Behind a portable robot's housing stands a guard that also serves as its handle. Two equal side members, 24 mm apart, form it with short rungs and two end plates. Design the side member.

Datum: the upper fixing point on the cover's back; "down" runs along that face, "out" is square to it.
- Upper end plate: 4.76 mm thick, flat on the face at the datum.
- Lower end plate: same thickness, centred 231 mm down and 19.5 mm inward, on a face turned 35 deg further downward.
- The cover between them stands out up to 12 mm.
- A gloved hand needs 40 mm behind the grip.
- Load: a snatch of 100 N on a rung 42 mm down, shared by both members. It pulls up along the upper face and 33 deg outward.
- Workshop use; 400 a year.

A hand has to close round the guard, so its long run stands about 57 to 64 mm out from the upper face. That leaves about 45 mm to the cover.

I bend each member from 5 mm round S235, which welds easily to rungs and plates. Three bends lie in one plane: about 70 deg at the top, 38 deg where the rod turns to follow the lower face, and 90 deg back into the lower plate. All have an 8 mm centre-line radius, so one bending die makes them. Each end stops inside its plate, short of the cover.

The load is close to the limit. If the upper plate took all of it, 50 N on a lever of 70 mm would give 3.5 N m. On a section modulus of 12.3 mm³ that is 285 MPa, above the yield of 235. The lower plate has to take a good share, so the welded guard must be proof-loaded.

The part in OpenSCAD (millimetres):

```openscad
// Guard rod. The datum lies at (0, -96, 70); down is -Y and out is +Z.

$fn = 96;

TILT = 35;  // the angle between the upper and the lower face
AXIS_Y = -113;
AXIS_Z = 591;

// A place in the frame where the lower face stands upright (y out, z up), as [Y, Z] of the upper face's frame.
function tilted(y, z) = [
    (z - AXIS_Z) * cos(TILT) - (y - AXIS_Y) * sin(TILT),
    (y - AXIS_Y) * cos(TILT) + (z - AXIS_Z) * sin(TILT)
];

HEAD_BACK = 70;
BAND_STEP = 2;
REAR_Y = 114;
ROD_D = 5;
ROD_BEND = 8;
GUARD_TOP = -96;
GUARD_CORNER = [-113.5, 126.5];
GUARD_KNEE = [-275, 134];
GUARD_LOW = 352;
GUARD_BACK = AXIS_Y - GUARD_KNEE[0] * sin(TILT) + GUARD_KNEE[1] * cos(TILT);
GUARD_PATH = [
    [GUARD_TOP, HEAD_BACK + 1.2],
    GUARD_CORNER,
    GUARD_KNEE,
    tilted(GUARD_BACK, GUARD_LOW),
    tilted(REAR_Y + BAND_STEP + 0.5, GUARD_LOW)
];
BEND_STEPS = 24;

function unit(v) = v / norm(v);
function heading(v) = atan2(v[1], v[0]);
function left(a) = [-sin(a), cos(a)];

// The stations [Y, Z, heading] of the bend at corner b, between a and c.
function bend(a, b, c, r) =
    let (
        u = unit(b - a),
        v = unit(c - b),
        turn = atan2(cross(u, v), u * v),
        side = sign(turn),
        start = heading(u),
        centre = b - u * r * tan(abs(turn) / 2) + side * r * left(start)
    )
    [for (i = [0:BEND_STEPS])
        let (h = start + turn * i / BEND_STEPS, q = centre - side * r * left(h))
        [q[0], q[1], h]];

// A round rod along a path in the YZ plane, with its corners bent to radius r.
module rod(path, d, r) {
    last = len(path) - 1;
    stations = [
        [path[0][0], path[0][1], heading(path[1] - path[0])],
        for (i = [1:last - 1]) each bend(path[i - 1], path[i], path[i + 1], r),
        [path[last][0], path[last][1], heading(path[last] - path[last - 1])]
    ];
    n = $fn;
    rings = len(stations);
    points = [
        for (s = stations, k = [0:n - 1])
            let (a = 360 * k / n, q = d / 2 * sin(a) * left(s[2]))
            [d / 2 * cos(a), s[0] + q[0], s[1] + q[1]]
    ];
    faces = [
        [for (k = [n - 1:-1:0]) k],
        for (i = [0:rings - 2], k = [0:n - 1])
            let (m = (k + 1) % n)
            [i * n + k, i * n + m, (i + 1) * n + m, (i + 1) * n + k],
        [for (k = [0:n - 1]) (rings - 1) * n + k]
    ];
    polyhedron(points, faces, convexity = 4);
}

rod(GUARD_PATH, ROD_D, ROD_BEND);
```
